Under a 15 mm carrier plate, this part holds an upright air cylinder that presses a bag down and is itself pushed up with as much as 483 N. The cylinder is 48 mm thick and bolts on sideways with four M6 × 60 screws, in two columns 45 mm apart, 15 and 47 mm below the plate's underside. Two M8 × 30 screws come down through the plate, 76 mm apart, in a line 10 mm behind the cylinder's face; a turning hub leaves 38 mm of room behind that face. The plate's opening for the cylinder ends 2 mm behind the same face, and the bar that presses on the bag has its middle 33 mm in front of it. Sixty a year are needed.

Two flat faces at a right angle are all this job needs, so a piece of 6061 flat bar is sawn off, drilled and tapped.

It is 20 mm thick, which puts the M8 screws in its middle and stays well inside the 38 mm of room. At 100 mm long it leaves 12 mm beyond each M8 screw's centre. At 60 mm high it has 13 mm below the lower M6 row.

The bag pushes up at the middle of the pressing bar, 33 mm in front of the block's face. The block tips about the edge of the plate's opening, 2 mm behind that face, and the M8 screws, 8 mm behind the edge, hold it up. Together they carry 483 × 35 / 8 = 2110 N, or 1060 N each. Their threads are 18 mm deep for 15 mm of screw.

The M6 screws have 12 mm left after passing the cylinder. Their holes are tapped right through, so no screw can bottom.

CAD program (FreeCAD, mm):

```python
"""Hold-down mount. The carrier plate's underside lies at z = 35; the cylinder bolts to the face at x = -10."""

import FreeCAD as App
import Part
from FreeCAD import Vector

CARRIER_H = 35
PRESS_BOLT_Y = 22.5
PRESS_BOLT_H = (-12, 20)
MOUNT_T, MOUNT_L, MOUNT_HEIGHT, MOUNT_SCREW_Y = 20, 100, 60, 38
PITCH = {4: 0.7, 5: 0.8, 6: 1, 8: 1.25, 10: 1.5, 12: 1.75}
CORE = {4: 3.3, 5: 4.2, 6: 5, 8: 6.8, 10: 8.5, 12: 10.2, 16: 14.5}
M8_DEPTH = 18  # blind threads in aluminium


def blind_hole(point, direction, d, depth):
    return Part.makeCylinder(d / 2, depth, point, direction)


def tapped_hole(point, direction, d, depth):
    """A blind thread, drilled three pitches deeper."""
    thread = blind_hole(point, direction, d, depth)
    return thread.fuse(blind_hole(point, direction, CORE[d], depth + 3 * PITCH[d]))


MOUNT_SCREWS = (-MOUNT_SCREW_Y, MOUNT_SCREW_Y)
PRESS_BOLTS = [(y, h) for y in (-PRESS_BOLT_Y, PRESS_BOLT_Y) for h in PRESS_BOLT_H]


def make_hold_down_mount():
    mount = Part.makeBox(MOUNT_T, MOUNT_L, MOUNT_HEIGHT,
                         Vector(-MOUNT_T / 2, -MOUNT_L / 2, CARRIER_H - MOUNT_HEIGHT))
    for y, h in PRESS_BOLTS:
        mount = mount.cut(blind_hole(Vector(-MOUNT_T / 2, y, h), Vector(1, 0, 0), 6, MOUNT_T))
    for y in MOUNT_SCREWS:
        mount = mount.cut(tapped_hole(Vector(0, y, CARRIER_H), Vector(0, 0, -1), 8, M8_DEPTH))
    return mount


result = make_hold_down_mount()
Part.show(result)
```
